A welding torch must be gripped in a robot's metal clamp without its current reaching the robot. The clamp is 25 mm long with a 28 mm bore; its rear face is the datum. Two M5 set screws press inward on one side, 6.5 and 18.5 mm from it, and a 3 mm ceramic key stands in from the bore at 12.5 mm, a quarter turn from the screws, to reach a keyway in the torch. The torch comes in from the rear. It has a 24 mm seat in front of a shoulder about 31 mm across, and a nut at the front pulls that shoulder toward the clamp and a 2 mm glass-epoxy washer onto the clamp's front face. The part between torch and clamp sees warmth, spatter and dust, and 300 are needed a year.

Bakelite insulates, stands the warmth and machines cleanly, so I turn the sleeve from rod and slit it. The wall is what the two diameters leave: 24 mm inside and 27.96 outside, about 2 mm.

A collar at the rear, 34 mm across and 5 mm thick, keeps the torch's shoulder off the clamp and takes the nut's pull. It stands 1.5 mm proud of the shoulder all round, so dust has some way to go before it can bridge the gap. At the front the sleeve ends 0.5 mm inside the clamp, so the washer bears on the clamp and not on the sleeve.

One slit 4 mm wide runs from the front end to 1 mm short of the collar, where a 4 mm end mill leaves it round. It lets the set screws close the sleeve on the torch, and the 3 mm key passes through it with 0.5 mm on each side. The sleeve goes in front end first, so the slit need not be open at the rear to pass the key. The screws press 6.5 and 18.5 mm in front of the collar, where the slit wall is free to give the few hundredths of a millimetre that it must.

The collar stays a closed ring to keep the current out for good. A slit through it would let dust and spatter in to bridge the bare 2 mm between torch and bore. Whole, it is pressed between the torch's shoulder and the clamp's rear face by the nut's pull, and covers the slit from behind.

The part in CadQuery (millimetres):

```python
"""Torch sleeve. Insulates the torch from the arm; the key passes through its slit.

z runs forward along the torch's axis; the clamp's rear face is at z = 226."""

import cadquery as cq

EDGE = 0.5  # lead-in chamfer
SLIP = 0.04  # play of a pilot, off the shaft
CLAMP_Z = 226
CLAMP_L = 25
CLAMP_BORE = 28
TORCH_SEAT = 24
SLEEVE_COLLAR = (34, 5)
SLEEVE_SLIT = 4
SLIT_LAND = 1  # closed wall between the collar and the slit's round end

CLAMP_END = CLAMP_Z + CLAMP_L
SLEEVE_START, SLEEVE_END = CLAMP_Z - SLEEVE_COLLAR[1], CLAMP_END - EDGE


def sleeve_slit():
    """Open at the front; the collar stays closed, to keep dust out."""
    start, end = CLAMP_Z + SLIT_LAND, SLEEVE_END + SLEEVE_SLIT
    return (
        cq.Workplane("YZ", origin=(0, 0, (start + end) / 2))
        .slot2D(end - start, SLEEVE_SLIT, 90)
        .extrude(CLAMP_BORE)
    )


sleeve = (
    cq.Workplane("XY", origin=(0, 0, SLEEVE_START))
    .circle(SLEEVE_COLLAR[0] / 2)
    .extrude(SLEEVE_COLLAR[1])
    .faces(">Z")
    .workplane()
    .circle((CLAMP_BORE - SLIP) / 2)
    .extrude(SLEEVE_END - CLAMP_Z)
    .faces(">Z")
    .workplane()
    .hole(TORCH_SEAT)
)
sleeve = sleeve.faces("<Z").edges(cq.selectors.RadiusNthSelector(1)).chamfer(1)
sleeve = sleeve.faces("<Z").edges(cq.selectors.RadiusNthSelector(0)).chamfer(EDGE)
sleeve = sleeve.faces(">Z").edges().chamfer(EDGE)

result = sleeve.cut(sleeve_slit())
```
